One cam on the pointer shaft must work both alarm switches of an oil level gauge. Heights are from the switch plate's front face.

The 5.96 mm shaft has a flat opposite the pointer, 2.5 mm from the axis and 3 mm long, centred at 11.15 mm. A bush flange reaches 1 mm high; a bridge crosses at 18 mm.

The switch rollers, 4.8 mm in diameter and width, are centred at 5.15 mm. Untouched, their centres lie 10.2 mm directly above and below the axis. Their levers pivot 14.8 mm above and below it, 15 mm to the side where the level pointer points, so a roller swings away from that side as it lifts. The pointer swings 60° each way from level, which is 90° from both rollers. We want 1.4 mm of lift, which trips a switch, 4° before each stop, and about 1.9 mm at the stop. At mid-scale both rollers should be free.

Each lever presses with 1.2 N, and the float gives only 100 N mm. Dry chamber, -30 to +90 °C; 3,000 a year.

A symmetrical lobe centred on the pointer's direction serves both switches, one with each ramp. The lobe has a 10 mm radius over 52°, then falls over 35° on each side to a 7.5 mm round. That round leaves 10.2 - 2.4 - 7.5 = 0.3 mm to a free roller, so at their nominal setting the switches add no drag at mid-scale.

At either stop the roller is about 30° from the lobe's middle, while the crest ends at 26°. So the roller is still climbing when the switch trips, and gains the extra lift. At its steepest the ramp lifts the roller by 7.4 mm per radian of turn, so the lever takes only 1.2 x 7.4 = 9 N mm of the float's 100.

The track is 6 mm thick, to cover the 4.8 mm roller. A 14 mm hub makes it 12 mm long and takes an M3 set screw onto the shaft's flat, clear of the track.

Brass is hard enough for 1.2 N. Hub and 6 mm bore are turned, then the outline is milled.

CAD program (FreeCAD, mm):

```python
"""Cam. z = 0 is the back of the track, 2.15 mm in front of the switch plate's front face; +X is the pointer's direction."""

import FreeCAD as App
import Part
from FreeCAD import Vector
from math import cos, radians, sin

BORE = 6
HUB_D = 14
CAM_R = 7.5
LOBE_R = 10
DWELL = 52
RAMP = 35
CAM_T = 6
CAM_L = 12
CAM_SCREW_AT = 9


def polar(r, angle):
    return Vector(r * cos(radians(angle)), r * sin(radians(angle)), 0)


def cam_profile():
    """One ramp lifts the low switch's roller, the other the high one's: 1.9 at the stop, the last 0.5 after it trips."""
    crest, foot = DWELL / 2, DWELL / 2 + RAMP
    edges = [
        Part.Arc(polar(LOBE_R, -crest), polar(LOBE_R, 0), polar(LOBE_R, crest)).toShape(),
        Part.LineSegment(polar(LOBE_R, crest), polar(CAM_R, foot)).toShape(),
        Part.Arc(polar(CAM_R, foot), polar(CAM_R, 180), polar(CAM_R, -foot)).toShape(),
        Part.LineSegment(polar(CAM_R, -foot), polar(LOBE_R, -crest)).toShape(),
    ]
    return Part.Face(Part.Wire(edges))


part = cam_profile().extrude(Vector(0, 0, CAM_T))
part = part.fuse(Part.makeCylinder(HUB_D / 2, CAM_L)).removeSplitter()
part = part.cut(Part.makeCylinder(BORE / 2, CAM_L + 2, Vector(0, 0, -1)))
part = part.cut(Part.makeCylinder(3 / 2, CAM_R, Vector(0, 0, CAM_SCREW_AT), Vector(-1, 0, 0)))

result = part
Part.show(result)
```
